Two profile rails run along the front of a router's welded steel beam. The beam can't be welded straight enough for them, so each rail needs a true seat.

- Beam: flat upright face, 2,520 mm long. The rail's screw holes run on, tapped, through its 7.94 mm wall. After welding and stress relief it may be 2 mm out of straight.
- Rail: 23 mm wide, held by M6 screws every 60 mm along its centre line. They reach 7 mm below its foot.
- The rail's foot must lie 7.6 mm from the beam's nominal face, and its lower edge against a datum.
- The rail's carriage is wider than the rail and passes 5.5 mm above the foot.
- Load: up to 5 kN pulling a rail off the beam, when the machine runs into its end buffers.
- Three pieces end to end under each rail, 120 a year.

The true surface has to be cut after the welding, so this is a plain bar that becomes a seat late. S235 flat bar, 28.575 × 11.112 mm, is welded on raw. Once the beam is stress-relieved, seat and shoulder are milled in line over all three pieces.

The cut to 7.6 mm takes 3.5 mm, enough for a beam 2 mm out of straight. The 4 mm wide shoulder left below the rail is its datum and bears its weight. On a straight beam it stands 3.5 mm above the seat, and the carriage passes 2 mm over it. Where the beam bows out 2 mm, the shoulder's raw top would stand 5.5 mm high and touch the carriage, so the top must be milled too, to at most 11.1 mm from the beam's nominal face. A relief 2.9 mm wide and 0.5 mm deep in the corner keeps the rail's edge off the cutter's radius.

Each piece is 838 mm long. With a 2 mm gap that makes 14 screw pitches, so all six are alike. The M6 screws find 7 mm of thread in the pad itself, or 5.6 mm where the beam bows out 2 mm. There they reach 1.4 mm into the beam, so the holes are drilled and tapped after the milling, through pad and wall together. The pull falls on at least two of them, 2.5 kN each.

The model, in build123d:

```python
"""Y rail pad as milled, drawn lying flat: z = 0 is the beam's nominal face, y = 0 the rail's centre line, and +y points up on the machine."""

import math
from collections import namedtuple
from build123d import *

DOWN = (0, 0, -1)
STANDING = (Align.CENTER, Align.CENTER, Align.MIN)
PITCH = {4: 0.7, 5: 0.8, 6: 1, 8: 1.25, 10: 1.5, 12: 1.75, 16: 2}
RAIL_W = 23
RAIL_PITCH = 60
PAD_W, PAD_BAR, PAD_T, PAD_SHOULDER = 28.575, 11.112, 7.6, 4
Y_PAD_L = 14 * RAIL_PITCH
PAD_GAP = 2
PAD_RELIEF = (2.9, 0.5)
Seat = namedtuple("Seat", "shoulder side level")  # on a pad: y of the shoulder, the side of it that the seat lies on, and the seat's height
Holes = namedtuple("Holes", "at along d depth thread pitch sink cone reamed", defaults=(0, 0, None, 0, False))


def tapped(at, along, screw, depth, pitch=None):
    """Holes tapped right through."""
    return Holes(at, along, screw, depth, depth, pitch or PITCH[screw])


def drill(*groups):
    """Cuts groups of holes in the part that is being built."""
    for holes in groups:
        with Locations(*[Plane(point, z_dir=-Vector(holes.along)) for point in holes.at]):
            if holes.sink:
                CounterBoreHole(holes.d / 2, holes.sink[0] / 2, holes.sink[1], holes.depth)
            else:
                Cylinder(holes.d / 2, holes.thread or holes.depth, rotation=(180, 0, 0), align=STANDING, mode=Mode.SUBTRACT)
            if holes.cone:
                Cone(holes.cone / 2, 0, holes.cone / 2, rotation=(180, 0, 0), align=STANDING, mode=Mode.SUBTRACT)
            if 0 < holes.thread < holes.depth:
                Cylinder((holes.d - holes.pitch) / 2, holes.depth, rotation=(180, 0, 0), align=STANDING, mode=Mode.SUBTRACT)


def block(x, y, z, mode=Mode.ADD):
    """A box between pairs of coordinates."""
    with Locations((min(x), min(y), min(z))):
        Box(abs(x[1] - x[0]), abs(y[1] - y[0]), abs(z[1] - z[0]), align=Align.MIN, mode=mode)


def across(width):
    return -width / 2, width / 2


def row(count, pitch):
    return [(k - (count - 1) / 2) * pitch for k in range(count)]


def rail_row(length):
    return row(math.ceil(length / RAIL_PITCH), RAIL_PITCH)


RAIL_PAD_SIDES = (-RAIL_W / 2 - PAD_SHOULDER, PAD_W - RAIL_W / 2 - PAD_SHOULDER)
RAIL_SEAT = Seat(-RAIL_W / 2, 1, PAD_T)
Y_RAIL_PAD_HOLES = tapped([(x, 0, PAD_T) for x in rail_row(Y_PAD_L)], DOWN, 6, PAD_T)
pitch = Y_PAD_L
sides = RAIL_PAD_SIDES
stock = PAD_BAR
seat = RAIL_SEAT
holes = Y_RAIL_PAD_HOLES

ends, (width, depth) = across(round(pitch) - PAD_GAP), PAD_RELIEF
with BuildPart() as part:
    block(ends, sides, (0, stock))
    block(ends, (seat.shoulder, sides[seat.side > 0]), (seat.level, stock), Mode.SUBTRACT)
    block(ends, (seat.shoulder, seat.shoulder + seat.side * width), (seat.level - depth, stock), Mode.SUBTRACT)  # relief for the rail's edge
    drill(holes)

result = part.part
```
